The laser of our particle sensor sits on a mount that must be covered against light, dust and isopropanol wipes. The fitter takes the cover off by hand to adjust the laser, so it must go on and off without tools.

Measure from the flat sensor face on which the mount stands. The mount's round flange is 8 mm thick and has an M33x1 male thread. Just above it, two screw heads reach 15.3 mm from the axis. Laser and mount go up to 67 mm, and the laser's wires bend over at 80 mm. A round cap will close the far end permanently, flush with the outside, and reaches 3 mm in.

It carries no load beyond handling. It is the most visible piece of the sensor and should look it. 400 a year.

A plain tube does this job. Stainless 304 stands the wipes, can be welded to the cap and takes a mirror polish. It is faced, threaded and parted from tube on the lathe.

The bore is 32 mm, which clears the screw heads by 0.7 mm. The outside is 36 mm, so 1.5 mm of wall remains outside the M33x1 thread. The thread is 10 mm long for an 8 mm flange. The sleeve can therefore run down until its end meets the sensor face, which shuts out stray light.

The length of 87 mm follows from the wires: less 3 mm for the cap there are 84 mm inside, against the 80 mm they need. The polish comes last, with the cap welded in, so the joint disappears.

The part in build123d (millimetres):

```python
"""Front sleeve."""

from math import radians, tan
from build123d import *

DOWN = (0, 0, -1)
REAR = (1, 0, 0)
MOUNT_T = 8
FRONT_TUBE_D = 36
FRONT_TUBE_L = 87
FRONT_BORE = 32
SLEEVE_THREAD = 33


def slope(angle):
    return tan(radians(angle))


def seat(spot, way):
    """A place at spot whose z axis points along way; on an upright face its y axis points up."""
    return Plane(spot, x_dir=REAR if abs(way[2]) > 0.5 else (-way[1], way[0], 0), z_dir=way).location


def revolved(outline, mode=Mode.ADD):
    """Turns an outline of (diameter, z) about the z axis."""
    with BuildSketch(Plane.XZ) as half:
        Polygon(*[(d / 2, z) for d, z in outline], align=None)
    revolve(half.sketch, Axis.Z, mode=mode)


def holes(spots, way, steps, lead=0, point=False):
    """Stepped holes, (diameter, depth) from the mouth down, in a face that looks along way."""
    outline, top = [(0, 0), (steps[0][0] + 2 * lead, 0)], lead
    for d, depth in steps:
        outline += [(d, -top), (d, -depth)]
        top = depth
    outline.append((0, -top - point * steps[-1][0] / 2 / slope(59)))
    with BuildPart(mode=Mode.PRIVATE) as cutter:
        revolved(list(dict.fromkeys(outline)))
    with Locations([seat(spot, way) for spot in spots]):
        add(cutter.part, mode=Mode.SUBTRACT)


def through(spots, way, d, depth):
    holes(spots, way, [(d, depth)])


def sleeve(d, bore, length):
    with BuildSketch() as ring:
        Circle(d / 2)
        Circle(bore / 2, mode=Mode.SUBTRACT)
    extrude(ring.sketch, length)


with BuildPart() as tube:
    sleeve(FRONT_TUBE_D, FRONT_BORE, FRONT_TUBE_L)
    through([(0, 0, 0)], DOWN, SLEEVE_THREAD, MOUNT_T + 2)  # M33x1

result = tube.part
```
